Each end of a welded dozer blade, 1,480 mm wide over all, must be closed against stones and sideways knocks. Measure from the blade's lower rear corner, forward and up. A 10 mm back plate stands at the rear and a 10 mm sole lies at the bottom. The front board's face is 33 mm forward down to a knee at 157 mm height, where it curves with a 300 mm radius and then leans forward by 20 degrees to a foot at 85 mm. A 12 mm wear edge lies on that foot, ends 1 mm short of the closing piece, and reaches 18 mm below the sole. A 45 degree strip meets the end at 375 mm height. Rubble may load one end with 25 kN. Sixty a year, two per robot.

The end follows the section of the blade, so one flat profile, laser cut from 10 mm S355, closes it. Being flat, the same piece serves both ends.

It is 375 mm high, 37 mm deep at the top and 104 mm at the foot. The front edge stands 4 mm proud of the board above, which leaves a ledge for the weld. Below it comes forward by up to 14 mm and covers most of the wear edge's end above the sole, so stones find little to catch behind and pry it off.

The lower edge is level with the sole. The wear edge alone touches the ground, and the end plate is spared the rubbing.

If 25 kN lands on 100 mm of its front edge, the plate takes 25,000/(100 × 10) = 25 MPa.

The part in CadQuery (millimetres):

```python
"""Blade end. The origin is the blade's pivot, 455 behind the blade's lower rear corner and 272 above it; -x is forward, z is up."""

import math
import cadquery as cq

BLADE_BACK = -455
BLADE_LOW = -272
BLADE_TOP = 153
BLADE_CORNER = 40
BLADE_T, BOARD_X, BOARD_KNEE, BOARD_LEAN, BOARD_R = 10, -488, -115, 20, 300


def sin(a):
    return math.sin(math.radians(a))


def tan(a):
    return math.tan(math.radians(a))


BOARD_LOW = BLADE_LOW + BLADE_T * (1 + sin(BOARD_LEAN))
BOARD_FOOT = (BOARD_X - (BOARD_KNEE - BOARD_LOW) * tan(BOARD_LEAN), BOARD_LOW)

front, top = BOARD_X - 4, BLADE_TOP - BLADE_T - BLADE_CORNER
knee = (front, BOARD_KNEE + 15)

result = (
    cq.Workplane("XZ")
    .polyline([(BLADE_BACK, BLADE_LOW), (BLADE_BACK, top), (front, top), knee, (BOARD_FOOT[0] - 19, BLADE_LOW)])
    .close()
    .extrude(BLADE_T / 2, both=True)
    .edges("|Y")
    .edges(cq.selectors.NearestToPointSelector((knee[0], 0, knee[1])))
    .fillet(BOARD_R)
)
```
